In the middle of a surgical light's face, the handle's post passes between eight lens panels. This part fills the gap round the post, hides the wiring side, and props the window. Heights are from the front of the head.

- Window: 2 mm polycarbonate, its inner face at 8 mm. The post's collar presses it inward through an O-ring squeezed from 3 to 2.4 mm, and this part must hold it there.
- Carrier plate: its front is at 56 mm and flat only within 50 mm of the centre.
- Post: 24 mm in diameter, on the centre line.
- Four screw heads stand 5 mm proud of the carrier and reach 39 mm from the centre.
- The lens panels leave an opening of 100 mm.
- It is seen through the window and sits beside warm LEDs.
- 600 a year.

The part is a spacer that people look at, so I make it a cup with its closed face to the window. It is moulded in grey PC-ABS, which stands the warmth near the LEDs better than plain ABS, and parted at its open rim.

The cup is 48 mm deep, exactly the distance from window to carrier, so the post's clamping force runs through the cup and not through the lens panels. The rim is 98 mm across: it lands on the flat of the carrier, 1 mm inside the fold, and leaves the four screw heads 8 mm of room.

With the wall alone, though, the face is too weak to hold the window: the O-ring presses 13.5 mm from the centre, and the wall stands 46 mm from it. Squeezing a 70 Shore ring to 2.4 mm takes about 160 N, but face and window together give about 1 mm for every 90 N, so the window bows in by some 0.4 mm and the ring keeps only about 0.2 mm of its 0.6 mm squeeze. So a tube round the post runs from the face to the carrier, right behind the ring, and shortens by only about 0.02 mm under that force. For draft, its bore widens from 24.4 mm at the face to 25.2 mm at the carrier, and its wall tapers from 2.4 mm to 1.6 mm.

Face and wall are both 2 mm, so they cool evenly. The tube is thicker at its root, but a sink mark there is hidden behind the O-ring and the post's collar. The wall widens by 1 mm in radius from face to rim, a little over one degree, which is the draft. The face has a 24.4 mm hole for the post. Its outer edge is rounded by 4 mm and the inside corner by 2 mm, to keep the wall even.

CAD program (FreeCAD, mm):

```python
"""Centre cap."""

import FreeCAD as App
import Part
from FreeCAD import Vector

RIM_WALL = 3
WINDOW_T = 2
GASKET_T = 3
WINDOW_Z = RIM_WALL + GASKET_T
CARRIER_Z = 56
CENTRE_D = 98
POST_D = 24
TUBE_WALL = 2.4  # at the face, right behind the O-ring
TUBE_DRAFT = 0.4  # on each side of the tube's wall, from face to carrier


def circles(shape, radius):
    return [
        e for e in shape.Edges
        if isinstance(e.Curve, Part.Circle) and abs(e.Curve.Radius - radius) < 1e-4
    ]


front, r = WINDOW_Z + WINDOW_T, CENTRE_D / 2
points = [
    (POST_D / 2 + 0.2, front),
    (r - 1, front),
    (r, CARRIER_Z),
    (r - 2, CARRIER_Z),
    (r - 3, front + 2),
    # tube round the post
    (POST_D / 2 + 0.2 + TUBE_WALL, front + 2),
    (POST_D / 2 + 0.2 + TUBE_WALL - TUBE_DRAFT, CARRIER_Z),
    (POST_D / 2 + 0.2 + TUBE_DRAFT, CARRIER_Z),
]
profile = Part.makePolygon([Vector(x, 0, z) for x, z in points + points[:1]])
cap = Part.Face(profile).revolve(Vector(0, 0, 0), Vector(0, 0, 1), 360)
# inner corner
cap = cap.makeFillet(2, circles(cap, r - 3))
# outer corner
cap = cap.makeFillet(4, circles(cap, r - 1))

result = cap
Part.show(result)
```
